Design the turning top of a drone's outrunner motor. It joins magnet ring, shaft and propeller. Heights are from the motor's mounting face, on the rotor axis.

- Magnet ring: 104 mm outside, 100 mm bore, top edge at 21, bonded to your part. Its magnets end at 18.5.
- Shaft: 12.03 mm, pressed in from above, with a 15 mm collar from 28 to 30.8.
- Upper bearing: its inner ring, 15.8 mm outside, ends at 20 and must bear on your part. Its still outer ring, 16.4 mm inside, ends at 20 too.
- Still parts to clear: a 29 mm hub up to 21, with a 20 mm opening above the bearing, and windings up to 21.5 within 94 mm diameter.
- Propeller: a flat 40 mm hub seated at 31, with four M3 screws on a 23 mm circle, reaching 5 mm below the seat.

Peak torque is 4 N m, thrust 95 N, speed 3,600 rpm. The windings need cooling air. 1,600 a year.

Everything on this part must run true to one axis, so it is turned from 6061. The shaft's bore and the 99.94 mm spigot for the magnet ring are cut in one chucking.

The spigot enters the ring by 2 mm and stops above the magnets. A 104 mm rim sits on the ring's edge. The web is 2.5 mm thick with its underside at 24.5, which clears the windings by 3 mm. Windows milled through it leave six spokes, 6 mm wide, and let air through. At their inner ends, 21 mm out, peak torque puts 4 / 0.021 / 6 = 32 N on each.

The hub is 32 mm across. A narrow heel reaches down to 20 and touches only the bearing's inner ring; the rest stays at 22, clear of the still hub. A recess takes the shaft's collar, so the propeller seats on the bell. The four M3 threads run right through the hub.

The part in FreeCAD (millimetres):

```python
"""Rotor bell."""

import math
import FreeCAD as App
import Part
from FreeCAD import Vector

MOTOR_D = 104
SHAFT_D = 12
BEARING_WIDTH = 6
UPPER_BEARING = 14
IRON_BORE = 100
RIM_Z = 21
BELL_TOP = 27
BELL_SPOKES = 6
BELL_HUB_D = 32
BELL_WALL = 1.2
BELL_WEB = 2.5
PROP_SEAT = 31
COLLAR_D = 15
COLLAR = 3
PROP_PCD = 23


def sin(degrees):
    return math.sin(math.radians(degrees))


def cos(degrees):
    return math.cos(math.radians(degrees))


def ring_points(diameter, count, start=45):
    return [(diameter / 2 * cos(start + 360 * k / count), diameter / 2 * sin(start + 360 * k / count)) for k in range(count)]


def turned(profile):
    """A solid of revolution about Z from (radius, height) corners."""
    points = [Vector(r, 0, z) for r, z in profile]
    face = Part.Face(Part.makePolygon(points + points[:1]))
    return face.revolve(Vector(0, 0, 0), Vector(0, 0, 1), 360)


def bell_profile():
    bore, heel, spigot, rim = SHAFT_D / 2, UPPER_BEARING + BEARING_WIDTH, IRON_BORE / 2 - 0.03, MOTOR_D / 2
    return [(bore, heel), (8, heel), (8, heel + 2), (BELL_HUB_D / 2 + 1, heel + 2), (BELL_HUB_D / 2 + 1, BELL_TOP - BELL_WEB), (spigot - BELL_WALL, BELL_TOP - BELL_WEB), (spigot - BELL_WALL, RIM_Z - 2), (spigot - 0.4, RIM_Z - 2),
            (spigot, RIM_Z - 1.6), (spigot, RIM_Z), (rim, RIM_Z), (rim, BELL_TOP - 1), (rim - 1, BELL_TOP), (BELL_HUB_D / 2 + 3, BELL_TOP), (BELL_HUB_D / 2, BELL_TOP + 3),
            (BELL_HUB_D / 2, PROP_SEAT), (COLLAR_D / 2 + 0.1, PROP_SEAT), (COLLAR_D / 2 + 0.1, PROP_SEAT - COLLAR), (bore + 0.5, PROP_SEAT - COLLAR), (bore, PROP_SEAT - COLLAR - 0.5)]


def window():
    """The cutter for the window between the first two spokes."""
    outer, inner = IRON_BORE / 2 - 2, BELL_HUB_D / 2 + 5
    pitch = 360 / BELL_SPOKES

    def point(radius, angle):
        return Vector(radius * cos(angle), radius * sin(angle), BELL_TOP - 4)

    # angles at which the 6 mm wide spoke's flank meets each circle
    a_out = math.degrees(math.asin(3 / outer))
    a_in = math.degrees(math.asin(3 / inner))
    p1, p2 = point(inner, a_in), point(outer, a_out)
    p3, p4 = point(outer, pitch - a_out), point(inner, pitch - a_in)
    wire = Part.Wire([
        Part.LineSegment(p1, p2).toShape(),
        Part.Arc(p2, point(outer, pitch / 2), p3).toShape(),
        Part.LineSegment(p3, p4).toShape(),
        Part.Arc(p4, point(inner, pitch / 2), p1).toShape(),
    ])
    solid = Part.Face(wire).extrude(Vector(0, 0, 4))
    corners = [e for e in solid.Edges if abs(e.Vertexes[0].Z - e.Vertexes[-1].Z) > 1]
    return solid.makeFillet(3.5, corners)


bell = turned(bell_profile())

opening = window()
cutters = [opening.rotated(Vector(0, 0, 0), Vector(0, 0, 1), 360 * k / BELL_SPOKES) for k in range(BELL_SPOKES)]
cutters += [Part.makeCylinder(1.5, 12, Vector(x, y, PROP_SEAT - 12)) for x, y in ring_points(PROP_PCD, 4)]
bell = bell.cut(cutters)

result = bell
Part.show(result)
```
